Please design the seal for a small vacuum joint, 5,000 a year. It sits round a metal ring and closes the gap between two flat flange faces.

Measured from the joint's axis and mid-plane, the faces stop at 1.95 mm on either side, metal to metal, and are 40 mm outside. The seal must stay within that when squeezed. Its seat is a concave groove of 2.5 mm radius, 25.5 mm across at the root, on the mid-plane. The rim beside the groove is 26.5 mm across.

The seal is pushed on by hand over that rim and must then hold itself in place. Users replace it with a standard metric size.

Inside is vacuum down to 1e-8 mbar with some pump oil vapour; outside is room air. Bake-outs reach 150 °C, and cold rooms 0 °C.

Heat, oil vapour and vacuum together point to FKM: nitrile fails at 150 °C, EPDM swells in oil, and silicone lets too much gas through.

The stock size 25 x 5 mm fits the seat. Its 25 mm bore is stretched by 2% on the 25.5 mm root, which keeps it in place, and by 6% as it passes the rim, which fingers can manage. On the seat the cord thins to about 4.96 mm, so the 3.9 mm gap squeezes it by 21%. A 4.5 mm cord would get only 13%. Flattened, it spreads to about 5.8 mm wide and 37 mm outside, clear of the 40 mm limit.

The section is a plain circle, compression moulded between two heated plates. They part at the cord's inner and outer diameters, so no flash lies on the crowns that seal. A post-cure in an air oven then drives out what would otherwise outgas.

The model, in CadQuery:

```python
"""O-ring."""

import cadquery as cq

ORING_ID = 25  # free size
CORD_D = 5

# At its free size, as moulded: what lies inside the seat's root is the stretch that holds it
o_ring = (
    cq.Workplane("XZ")
    .moveTo((ORING_ID + CORD_D) / 2, 0)
    .circle(CORD_D / 2)
    .revolve(360, (0, 0), (0, 1))
)

result = o_ring
```
